- Holds the motor, the gears and one end of the brush roller in a robot vacuum.
- Datum: the roller's axis, in the plane of the case's inboard face.
- Bearing: 16 mm outside, 5 wide, on the roller's axis, from 4 inboard to 1 outboard of the datum plane.
- Gear axes: on a line that rises from the roller's axis and leans 19° forward. The middle gear, 34.7 across, turns on a fixed 2 mm pin 16 mm up this line; the motor is 38.4 mm up it. The output gear is 21.9 across.
- The gears lie between 2.4 and 9.9 outboard.
- Motor: 27.7 across, body inboard, boss 10, two M2.5 screws 16 apart, square to the line.
- Chassis: two bosses with faces 1 mm above the roller's axis, 32.5 ahead and 17.1 behind it, 5.8 outboard; 2.9 mm screws from above.
- Cover: a 1.6 mm plate on the case's rim, 10.3 outboard, which also holds the outer end of the middle gear's pin. Two 2.2 mm tapping screws: one 48.2 mm up the line, one 18.5 ahead of the roller's axis and 3 below it.
- Roller torque 0.05 N m, 0.2 in a jam.
- 60,000 a year, in dust and hair.

Three axes have to keep their distances, so one ABS moulding carries all of them. It is a tray 10.3 mm deep that follows the gears, with a 2 mm floor and walls of 1.6 mm. About 0.6 mm stays free round the middle gear.

The bearing sits in a boss that stands 4 mm inboard. Its seat is 15.92 mm in diameter for a press fit, with a lead-in and a straight land of 2.8 mm. A 13.6 mm hole behind it leaves a shoulder.

The motor screws to the floor from the gear side, and its boss centres in a 10.1 mm hole. The pin is pressed into a 1.98 mm hole.

Two feet, 2.2 mm thick, stand on the chassis. In a jam each takes 0.2 / 0.0496 = 4 N, which is little, but the front one reaches far out and has a gusset. The feet's screw holes run across the mould's opening, so side pins form them.

CAD program (FreeCAD, mm):

```python
"""Roller gear case. The origin is the brief's datum; x points to the robot's rear, y up and z outboard."""

import math
import FreeCAD as App
import Part
from FreeCAD import Vector


def sin(angle):
    return math.sin(math.radians(angle))


def cos(angle):
    return math.cos(math.radians(angle))


def polar(radius, angle, about=(0, 0)):
    return about[0] + radius * cos(angle), about[1] + radius * sin(angle)


SIDES = (1, -1)  # the motor's two screws, either side of its shaft
WALL, THIN, DRAFT = 2.2, 1.6, 0.6
CLEAR = 3.3
SMALL_PILOT = 1.75
PIN_TIGHT = 1.98
SEAT = 20  # top of the chassis's two bosses; like ROLLER_Z, it counts from the ground
ROLLER_Y = 24
ROLLER_Z = 19
ROLLER_MODULE, ROLLER_PINION, ROLLER_WHEEL, ROLLER_GEAR, ROLLER_LINE = 0.8, 14, 42, 26, 109
ROLLER_MID = polar(ROLLER_MODULE * (ROLLER_PINION + ROLLER_GEAR) / 2, ROLLER_LINE)
ROLLER_MOTOR = polar(ROLLER_MODULE * (ROLLER_PINION + ROLLER_WHEEL) / 2, ROLLER_LINE, ROLLER_MID)
ROLLER_BOX_X = -72.2
ROLLER_DEPTH = 10.3
ROLLER_LOW_Z = 2.4
ROLLER_COVER_SCREWS = [polar(9.8, ROLLER_LINE, ROLLER_MOTOR), (-18.5, -3)]
ROLLER_BOX_SCREWS = [(-78, 6.9), (-78, 56.5)]
MOTORS = {  # can diameter and length, shaft diameter and length, boss diameter, screw pitch and thread, boss height
    "roller": (27.7, 37.8, 2.3, 10, 10, 16, 2.5, 2),
}


def narrowing(start, end, draft=DRAFT):
    """What the draft takes off each side between two heights."""
    return abs(end - start) * math.tan(math.radians(draft))


def rect(x0, x1, y0, y1, z):
    corners = [Vector(x0, y0, z), Vector(x1, y0, z), Vector(x1, y1, z), Vector(x0, y1, z)]
    return Part.makePolygon(corners + corners[:1])


def link(circles, z, inset=0):
    """Circles in a row, each a centre and a radius, and the belt line round them."""
    loop = circles + circles[-2:0:-1]
    loop = [(spot, radius - inset) for spot, radius in loop]
    following = loop[1:] + loop[:1]
    angles = []
    for (a, ra), (b, rb) in zip(loop, following):
        way = math.degrees(math.atan2(b[1] - a[1], b[0] - a[0]))
        turn = math.degrees(math.acos((ra - rb) / math.dist(a, b)))
        angles.append(way - turn)
    edges = []
    for i, ((a, ra), (b, rb)) in enumerate(zip(loop, following)):
        first, last = angles[i - 1], angles[i]
        middle = first + (last - first) % 360 / 2
        p1, p2, p3 = [Vector(*polar(ra, angle, a), z) for angle in (first, middle, last)]
        edges.append(Part.Arc(p1, p2, p3).toShape())
        edges.append(Part.LineSegment(p3, Vector(*polar(rb, last, b), z)).toShape())
    return Part.Wire(edges)


def drafted_link(circles, start, end, draft=DRAFT):
    """A link from start to end along z; it narrows toward the end by the draft."""
    return Part.makeLoft([link(circles, start), link(circles, end, narrowing(start, end, draft))], True, True)


def drafted_disc(radius, spot, start, end):
    """A disc from start to end along z; it narrows toward the end by the draft."""
    way = Vector(0, 0, math.copysign(1, end - start))
    return Part.makeCone(radius, radius - narrowing(start, end), abs(end - start), Vector(*spot, start), way)


def holes(spots, d, start, end):
    return [Part.makeCylinder(d / 2, end - start, Vector(*spot, start)) for spot in spots]


def cores(spots, d, mouth, end):
    """Holes with the draft of their core pins."""
    return [drafted_disc(d / 2, spot, mouth, end) for spot in spots]


def seat(d, mouth, floor):
    """The seat of a bush or bearing: a lead-in, then a straight land of 2.8 that grips."""
    land = floor - 2.8
    lead_in = Part.makeCone(d / 2 + 0.3, d / 2, land - mouth, Vector(0, 0, mouth))
    return [lead_in, Part.makeCylinder(d / 2, floor - land, Vector(0, 0, land))]


def motor_holes(kind, x=0, y=0, turn=90):
    return [polar(way * MOTORS[kind][5] / 2, turn, (x, y)) for way in SIDES]


def motor_seat(kind, x, y, turn, start, end):
    boss = holes([(x, y)], MOTORS[kind][4] + 0.1, start, end)
    return boss + holes(motor_holes(kind, x, y, turn), MOTORS[kind][6] + 0.3, start, end)


def roller_box_outline(inset=0):
    return [((0, 0), 13.4 - inset), (ROLLER_MID, 19.6 - inset), (ROLLER_MOTOR, 14 - inset)]


def roller_box_hole_cores():
    """The upright holes in the gear case's two feet."""
    start = SEAT - ROLLER_Z - 0.5
    return [
        Part.makeCylinder(CLEAR / 2, 90 - start, Vector(ROLLER_Y - y, start, ROLLER_BOX_X - x), Vector(0, 1, 0))
        for x, y in ROLLER_BOX_SCREWS
    ]


foot = SEAT - ROLLER_Z
x0, x1 = ROLLER_Y - ROLLER_BOX_SCREWS[1][1] - 3.5, ROLLER_Y - ROLLER_BOX_SCREWS[0][1] + 2.8
y0, y1 = foot - 0.05, foot + WALL + 0.05
slope = narrowing(0, ROLLER_DEPTH)
feet = Part.makeLoft([
    rect(x0, x1, y0, y1, 0),
    rect(x0 + slope, x1 - slope, y0 + slope, y1 - slope, ROLLER_DEPTH),
], True, True)
lug = drafted_link([(ROLLER_COVER_SCREWS[1], 2.4), ((-12, 0), 2.4)], 0, ROLLER_DEPTH)

# gusset of the front foot
corners = [Vector(-28, foot + 1, 0), Vector(-10, foot + 1, 0), Vector(-10, 14, 0), Vector(-24, 14, 0)]
gusset = Part.Face(Part.makePolygon(corners + corners[:1])).extrude(Vector(0, 0, THIN))

case = drafted_link(roller_box_outline(), 0, ROLLER_DEPTH)
case = case.fuse([feet, lug, gusset]).removeSplitter()

# the inside, less the upper cover screw's boss and the rib that ties it to the wall
screw = ROLLER_COVER_SCREWS[0]
boss = Part.makeCone(2.4 + narrowing(2, ROLLER_DEPTH), 2.4, ROLLER_DEPTH - 2, Vector(*screw, 2))
boss.rotate(Vector(*screw, 0), Vector(0, 0, 1), ROLLER_LINE)  # the seam lies in the rib
rib = drafted_link([(screw, 1), (polar(6, ROLLER_LINE, screw), 1)], ROLLER_DEPTH, 2, -DRAFT)
inside = drafted_link(roller_box_outline(THIN), ROLLER_DEPTH, 2).cut([boss, rib])
case = case.cut(inside)
case = case.cut(cores(ROLLER_COVER_SCREWS, SMALL_PILOT, ROLLER_DEPTH, 2))

bearing_boss = drafted_disc(9.75, (0, 0), 0, -4)
pin_boss = Part.makeCylinder(3, ROLLER_LOW_Z - 0.15 - 2, Vector(*ROLLER_MID, 2))
case = case.fuse([bearing_boss, pin_boss]).removeSplitter()

for tool in (
    seat(15.92, -4, 1)  # 688 bearing
    + holes([(0, 0)], 13.6, 1, 2)
    + holes([ROLLER_MID], PIN_TIGHT, 0, 3)
    + motor_seat("roller", *ROLLER_MOTOR, ROLLER_LINE + 90, 0, 2)
    + roller_box_hole_cores()
):
    case = case.cut(tool)

result = case.removeSplitter()
Part.show(result)
```
